- Connects two cooling tubes to the front of a water collar, so that they can be taken off together.
- Datum: the collar's front face, at the midpoint between its two ports. Y is across, Z up.
- Ports: 4.5 mm, at Y ±10. Each has an O-ring of 1.5 mm cord in a groove 9 mm across and 1.15 mm deep in the collar.
- M3 threads in the collar, 8 mm deep, at Y ±20.5.
- The collar's face offers Y ±26, from Z −7.5 to +8.5.
- Tubes: 304 stainless, 9.525 mm outside and 6.3 mm inside, square to the face at Y ±10. Their joints are permanent and must be leak-tight.
- Water at 4 bar, one port in and one out.
- 400 a year.

Permanent, tight joints to 304 tubes mean welding, so the flange is 304 as well. It is milled: lips, sockets, holes and outline first, then the sealing face.

The plate is 50 × 14 × 9.5 mm, inside the collar's face. Each tube enters a 9.6 mm socket 8 mm deep, which holds it square for welding. The remaining 1.5 mm floor has a 5 mm water hole and stops the tube.

Round each socket stands a lip, 13 mm across at its base and 1.2 mm high. The torch melts this thin edge into the bead, which takes less heat than melting the thick plate. Between the two lips 7 mm stays free.

The sealing face is plain, since the grooves are in the collar. At 4 bar each port pushes with 0.4 × 63.6 mm² = 25.4 N, little for two M3 screws.

The part in build123d (millimetres):

```python
"""Tube flange, from the brief's datum, but with X across, Y down and Z out from the collar's face."""

from build123d import *

CLEARANCE = {2: 2.4, 2.5: 2.9, 3: 3.4, 4: 4.5, 5: 5.5}
WATER_D = 5
FLANGE_W, FLANGE_H, FLANGE_T, FLANGE_R, FLANGE_BOLT_Y = 50, 14, 9.5, 1, 20.5
FLANGE_BORE = 9.6
FLANGE_SOCKET = 8
WELD_LIP_D, WELD_LIP_H = 13, 1.2  # the torch melts these lips into the beads round the tubes
TUBE_Y = 10
DOWN = (Align.CENTER, Align.CENTER, Align.MAX)


def sink(d, depth):
    Cylinder(d / 2, depth, align=DOWN, mode=Mode.SUBTRACT)


with BuildPart() as flange:
    with BuildSketch():
        RectangleRounded(FLANGE_W, FLANGE_H, FLANGE_R)
    extrude(amount=FLANGE_T)
    with Locations((TUBE_Y, 0, FLANGE_T + WELD_LIP_H), (-TUBE_Y, 0, FLANGE_T + WELD_LIP_H)):
        Cone(WELD_LIP_D / 2, WELD_LIP_D / 2 - WELD_LIP_H, WELD_LIP_H, align=DOWN)
        Hole(WATER_D / 2)
        sink(FLANGE_BORE, FLANGE_SOCKET + WELD_LIP_H)
    with Locations((FLANGE_BOLT_Y, 0), (-FLANGE_BOLT_Y, 0)):
        Hole(CLEARANCE[3] / 2)

result = flange.part
```
